- Closes the elbow end of a robot's forearm and is the landing place for its cables and air lines.
- Datum: elbow axis, z = 0 on the forearm's underside.
- The forearm's skin is 72 mm in radius here. Its lip, 67.8 mm in radius, rises to z = 84; the cover's rim sits at z = 68.
- M4 threads in the lip at z = 76: on both flanks at x = -11, and at the tail.
- A 60 mm square motor stands inside, up to z = 104. Lines need 35 mm above it to turn.
- On top: an M40 conduit fitting on the axis with a 54 mm flange, a 15 mm barrel below it and a 6 mm nut, one M16 socket, three M8 x 0.75 and two M10 x 1 air unions.
- A separate front cover takes over at about x = 3 at the rim.
- The conduit tugs at its fitting with every swing; hoses are plugged by hand.
- The motor cables inside carry pulses of 325 V. The forearm is earthed; the cover is painted, and its rim rests on a 6 mm rubber strip.

Five unions screw straight into this cover, and the conduit pulls on it all day, so it is metal. Sand cast A356 gives the rounded shell. The 6 mm deck holds eight turns of the M8 x 0.75 thread and six of the M10 x 1.

The deck's top lies at z = 152, which leaves 42 mm between motor and deck for the lines. But the conduit's lines come out of the fitting's barrel. On the plain deck it would end at z = 137, only 33 mm above the motor: 2 mm too little. So the fitting stands on a round seat, 54 mm across and 3 mm high. Its barrel then ends at z = 140, flush with its nut, and leaves 36 mm. The unions and the socket stand 45 to 46 mm from the axis, outside the conduit's flange.

The seam with the front cover would cut through the conduit's seat. So the deck runs forward as a tongue to x = 28, just past the 27 mm flange radius, and the seat stays in one piece.

Round the rim a rebate is milled to 68 mm radius and 17 mm height. It slips over the lip with 0.2 mm to spare, so three side screws are enough to hold it. With their heads on paint they wouldn't surely earth it: if a motor cable chafed through, whoever plugs a hose could touch 325 V. So the tail screw has a toothed washer under its head, on a spot 9 mm across that is masked before painting. Washer and screw join the cover to the earthed forearm, whose designer is asked to keep that screw's thread free of paint.

CAD program (FreeCAD, mm):

```python
"""Rear cover."""

import math
import FreeCAD as App
import Part
from FreeCAD import Vector


def polar(r, angle, z=0):
    return Vector(r * math.cos(math.radians(angle)), r * math.sin(math.radians(angle)), z)


def lean(height, angle):
    return height * math.tan(math.radians(angle))


SOCKET_HOLE = 16.2
CONDUIT_HOLE = 40.5
CONDUIT_SEAT_D, CONDUIT_SEAT_H = 54, 3  # lifts the fitting, so that its barrel ends 36 mm above the motor
TAIL_R, NOSE_R, NOSE_X, FLANK_R = 72, 46, 281, 900
TUB_H = 62
BAND_H = 6
LIP_INSET = 4.2
LIP_Z = 84
REBATE_INSET, REBATE_Z = LIP_INSET - 0.2, LIP_Z + 1  # milled in the rear cover to fit the lip
COVER_Z = TUB_H + BAND_H
COVER_DRAFT = 1.5
COVER_EDGE = 9
DECK_Z, DECK_T = 152, 6
TONGUE_X = 28
TONGUE_HALF = 49
SEAM_X, SEAM_LEAN = 3, 3  # x at the rim, and degrees of lean, at which the halves of the front cover's mould shut on each other
COVER_SCREW_Z = 76


def flank_centre():
    """Centre of the arc that touches tail and nose on the link's +y side."""
    to_tail, to_nose = FLANK_R - TAIL_R, FLANK_R - NOSE_R
    x = (to_tail**2 - to_nose**2 + NOSE_X**2) / (2 * NOSE_X)
    return Vector(x, -math.sqrt(to_tail**2 - x**2), 0)


def cover_screw_spots(xs, inset):
    """Point and outward normal on both sides of the tail, at each x."""
    spots = []
    for x in xs:
        nx = x / TAIL_R
        ny = math.sqrt(1 - nx**2)
        for side in (1, -1) if ny else (1,):
            normal = Vector(nx, side * ny, 0)
            spots.append((normal * (TAIL_R - inset) + Vector(0, 0, COVER_SCREW_Z), normal))
    return spots


REAR_SCREWS_X = (-11, -TAIL_R)  # the tail screw earths the cover: toothed washer on a 9 mm spot free of paint
REAR_SCREW_HOLE = 4.5
DECK_HOLES = {
    "conduit": (CONDUIT_HOLE, [Vector(0, 0, 0)]),
    "user": (SOCKET_HOLE, [polar(45, 225)]),
    "air 4": (8, [polar(46, a) for a in (142, 161, 180)]),
    "air 6": (10, [polar(46, a) for a in (101, 122)]),
}


def outer_plan(inset, z):
    """A round tail and a narrow nose, joined by bowed flanks."""
    centre, r = flank_centre(), FLANK_R - inset
    up = Vector(0, 0, z)
    flank = [centre + (Vector(x, 0, 0) - centre).normalize() * r for x in (0, NOSE_X / 2, NOSE_X)]
    tail, crown, nose = [p + up for p in flank]
    tail2, crown2, nose2 = [Vector(p.x, -p.y, z) for p in flank]
    return Part.Wire([
        Part.Arc(tail2, crown2, nose2).toShape(),
        Part.Arc(nose2, Vector(NOSE_X + NOSE_R - inset, 0, z), nose).toShape(),
        Part.Arc(nose, crown, tail).toShape(),
        Part.Arc(tail, Vector(inset - TAIL_R, 0, z), tail2).toShape(),
    ])


def drafted(inset, top, edge):
    """The outer plan, drawn in by the draft from the rim to the top, with a rounded top edge."""
    plans = [outer_plan(inset, COVER_Z), outer_plan(inset + lean(top - COVER_Z, COVER_DRAFT), top)]
    body = Part.makeLoft(plans, True, True)
    return body.makeFillet(edge, [e for e in body.Edges if e.CenterOfMass.z > top - 0.01])


def rear_share():
    """All that lies behind the covers' seam, with the tongue of the deck."""
    seam = [(-2 * TAIL_R, 0), *[(SEAM_X - lean(z - COVER_Z, SEAM_LEAN), z) for z in (0, DECK_Z + 10)], (-2 * TAIL_R, DECK_Z + 10)]
    points = [Vector(x, -2 * TAIL_R, z) for x, z in seam]
    share = Part.Face(Part.makePolygon(points + points[:1])).extrude(Vector(0, 4 * TAIL_R, 0))
    tongue = Part.makeBox(TONGUE_X + 10, 2 * TONGUE_HALF, 20, Vector(-10, -TONGUE_HALF, DECK_Z - 10))
    corners = [e for e in tongue.Edges if e.BoundBox.ZLength > 10 and e.CenterOfMass.x > TONGUE_X - 0.01]
    return share.fuse(tongue.makeFillet(20, corners))


def rear_cover_room():
    return drafted(DECK_T, DECK_Z - DECK_T, 5)


cover = drafted(0, DECK_Z, COVER_EDGE)
cover = cover.common(rear_share())
cover = cover.cut(rear_cover_room())
cover = cover.cut(Part.Face(outer_plan(REBATE_INSET, COVER_Z)).extrude(Vector(0, 0, REBATE_Z - COVER_Z)))

# the conduit's seat
seat_r = CONDUIT_SEAT_D / 2
cover = cover.fuse(Part.makeCone(seat_r + lean(CONDUIT_SEAT_H, 3), seat_r, CONDUIT_SEAT_H, Vector(0, 0, DECK_Z)))
cover = cover.removeSplitter()

holes = []
for d, points in DECK_HOLES.values():
    for p in points:
        base = p + Vector(0, 0, DECK_Z - DECK_T - 1)
        holes.append(Part.makeCylinder(d / 2, DECK_T + CONDUIT_SEAT_H + 2, base))
for p, normal in cover_screw_spots(REAR_SCREWS_X, 0.1):
    holes.append(Part.makeCylinder(REAR_SCREW_HOLE / 2, 4.5, p, normal * -1))
cover = cover.cut(holes)

result = cover.removeSplitter()
Part.show(result)
```
